Design the cover over a spraying multicopter's electronics. It keeps off rain, spray and sun, and comes off for service. 200 a year.

Datum: middle of the gasket's top face; x right, y rearward, z up, mm.
- The gasket lies on a 308 x 410 oval plate. Six M3 screws at (±148.5, 0), (±45, ±196).
- Four 35 mm arm tubes leave at 45 degrees to the axes, their axis at z = 20. Foam seals on them, 181 from the middle, will be cut to suit your openings.
- Inside: a deck 232 square with cut corners, top at z = 44; modules out to x = ±104 at z = 59; a controller 46 x 72 in the middle, up to z = 65; 8 mm aerials up to z = 78 at (−20, −126) and (50, 14).
- A status lamp for a 22 mm hole faces forward.
- A clamp on one arm starts 194 from the middle.

A large, light shell at 200 a year suits vacuum forming: one raised tool, then a router trim. I choose ASA because it keeps its colour and toughness in sunlight. A 2 mm sheet thins to about 1.5 mm on the dome and 1.1 mm at the rim.

The dome rises 90 mm. Its crown lies 70 mm ahead of the middle, because a centred one would close in on the front aerial at z = 78. Its sides lean in as they rise, so the shell releases from the tool.

At the foot it is 286 mm wide. That leaves an 11 mm flange inside the 308 mm trim line for gasket and screws.

Each arm leaves through a tunnel with a 21 mm inner radius, 3.5 mm clear of the tube, which gives the foam room to squeeze. The tunnel widens to 48 mm at its foot for release. Blends of 6 to 8 mm where tunnel meets dome keep the sheet from tearing there. The lamp's hole is drilled on a 10 degree lean, square to the nose.

The part in build123d (millimetres):

```python
"""Canopy."""

import functools
import math
from collections import namedtuple
from build123d import *

ARM_Z = 428
ARM_ANGLES = (225, 315, 45, 135)
PLATE_T = 2
CLAMP_H = 22
PLATE_Z = ARM_Z - CLAMP_H - PLATE_T
PLATE_TOP = PLATE_Z + PLATE_T
BODY_W, BODY_L = 154, 205
FULLNESS = 2.6
CANOPY_WALL = 1.5
CANOPY_RIM = 1.1
GASKET_T = 2
CANOPY_Z = PLATE_TOP + GASKET_T
CANOPY_W, CANOPY_L, CANOPY_H = 143, 194, 90
CANOPY_CROWN = 70  # ahead of the middle
CANOPY_FULLNESS = (2.5, 2.8, 2.1)  # side, front, rear
CANOPY_DRAFT = 0.035
TUNNEL_R = 21
TUNNEL_FOOT = 24
TUNNEL_RUN = (120, 230)  # on the tool, before the trim
TUNNEL_BLEND, FLANGE_BLEND = 8, 3
RIM_SCREWS = [(BODY_W - 5.5, 0), (5.5 - BODY_W, 0)] + [(x, y) for x in (-45, 45) for y in (-196, 196)]
LAMP_D = 22
LAMP_AT = (0, -191.9, 24)
LAMP_LEAN = 10
PITCH = {3: 0.5, 4: 0.7, 5: 0.8, 6: 1, 8: 1.25}
CLEAR = {3: 3.4, 4: 4.5, 5: 5.5, 6: 6.4}
X = (1, 0, 0)
Z = (0, 0, 1)
DOWN = (0, 0, -1)
ON = (Align.CENTER, Align.CENTER, Align.MIN)
CUT, KEEP = Mode.SUBTRACT, Mode.INTERSECT
Bore = namedtuple("Bore", "at along d depth kind", defaults=["drill"])


def through(points, d, top, depth=None, kind="drill"):
    return [Bore((x, y, top), DOWN, d, depth or top, kind) for x, y in points]


LAMP_WAY = (0, math.cos(math.radians(LAMP_LEAN)), -math.sin(math.radians(LAMP_LEAN)))
CANOPY_HOLES = through(RIM_SCREWS, CLEAR[3], CANOPY_WALL) + [Bore(tuple(Vector(LAMP_AT) - Vector(LAMP_WAY) * 4), LAMP_WAY, LAMP_D, 10)]


def rod(at, along, d, length, mode=Mode.ADD):
    with Locations(Plane(at, z_dir=along)):
        Cylinder(d / 2, length, align=ON, mode=mode)


def block(xs, ys, zs, mode=Mode.ADD):
    with Locations((sum(xs) / 2, sum(ys) / 2, sum(zs) / 2)):
        Box(abs(xs[1] - xs[0]), abs(ys[1] - ys[0]), abs(zs[1] - zs[0]), mode=mode)


def drill(holes):
    for h in holes:
        rod(h.at, h.along, h.d, h.depth, CUT)
        if h.kind == "tap":
            rod(h.at, h.along, h.d - PITCH[h.d], h.depth + 3 * PITCH[h.d], CUT)


def oval(w, front, rear, z=0):
    """The body's outline at one height: a full oval."""
    full = lambda v: math.copysign(abs(v) ** (2 / FULLNESS), v)
    turns = [math.radians(a) for q in range(0, 360, 90) for a in (q, q + 6, q + 17, q + 31, q + 45, q + 59, q + 73, q + 84)]
    points = [(w * full(round(math.sin(t), 9)), (rear - front) / 2 + (rear + front) / 2 * full(round(math.cos(t), 9)), z) for t in turns]
    return Face(Wire([Edge.make_spline(points, periodic=True)]))


def canopy_rows():
    """The canopy's sections, which close in on its crown."""
    heights = [math.sin(math.radians(a)) for a in (*range(0, 81, 10), 88)]
    left = lambda h, p: (1 - h ** p) ** (1 / p) * (1 - CANOPY_DRAFT * h)
    side, front, rear = CANOPY_FULLNESS
    return tuple((CANOPY_H * h, CANOPY_W * left(h, side), (CANOPY_L - CANOPY_CROWN) * left(h, front) + CANOPY_CROWN, (CANOPY_L + CANOPY_CROWN) * left(h, rear) - CANOPY_CROWN) for h in heights)


@functools.cache
def dome(rows, inset=0):
    """The solid through the rows, or the room that lies a wall inside it."""
    sections = []
    for k, (z, w, front, rear) in enumerate(rows):
        below, above = rows[max(k - 1, 0)], rows[min(k + 1, len(rows) - 1)]
        lean = math.pi / 2 if k == len(rows) - 1 else math.atan2(below[1] - above[1], above[0] - below[0])
        side = inset * math.cos(lean)
        sections.append(oval(w - side, front - side, rear - side, z - inset * math.sin(lean) * (k > 0)))
    return Solid.make_loft([s.outer_wire() for s in sections])


def arch(side=0, crown=0):
    """The section of the tunnel in which an arm leaves the canopy, standing on z = 0."""
    rise, r, foot = ARM_Z - CANOPY_Z, TUNNEL_R + side, TUNNEL_FOOT + side
    with BuildSketch() as section:
        with BuildLine():
            Polyline((-r * 0.99, rise + r * 0.14), (-foot, 0), (foot, 0), (r * 0.99, rise + r * 0.14))
            ThreePointArc((r * 0.99, rise + r * 0.14), (0, rise + TUNNEL_R + crown), (-r * 0.99, rise + r * 0.14))
        make_face()
    return section.sketch


def canopy_form(outside):
    """One side of the formed sheet: the dome and four tunnels, blended into each other and into the flange. The inner side is the tool."""
    inset, side, crown, flange = (0, CANOPY_WALL + 0.1, CANOPY_RIM + 0.2, CANOPY_RIM) if outside else (CANOPY_WALL, 0, 0, 0)
    body, section = dome(canopy_rows(), inset), arch(side, crown).face()
    with BuildPart() as form:
        add(body)
        for a in ARM_ANGLES:
            extrude(Rot(0, 0, a) * Plane.YZ.offset(TUNNEL_RUN[0]).location * section, TUNNEL_RUN[1] - TUNNEL_RUN[0], dir=Vector(X).rotate(Axis.Z, a))
        fillet([e for e in form.edges().filter_by(GeomType.BSPLINE) if 1 < e.center().Z < 60 and abs(e.center().X) > 40], TUNNEL_BLEND - side)
        block((-230, 230), (-270, 270), (-10, flange))
        feet = [e for e in form.edges() if e.bounding_box().size.Z < 0.01 and abs(e.center().Z - flange) < 0.01 and e.center().length < TUNNEL_RUN[1] - 1]
        fillet(feet, FLANGE_BLEND)
    return form.part


@functools.cache
def make_canopy():
    outside, inside = canopy_form(True), canopy_form(False)
    with BuildPart() as canopy:
        add(outside)
        add(inside, mode=CUT)
        extrude(oval(BODY_W, BODY_L, BODY_L, -5), 120, dir=Z, mode=KEEP)  # trim line
        drill(CANOPY_HOLES)
    return canopy.part


result = make_canopy()
```
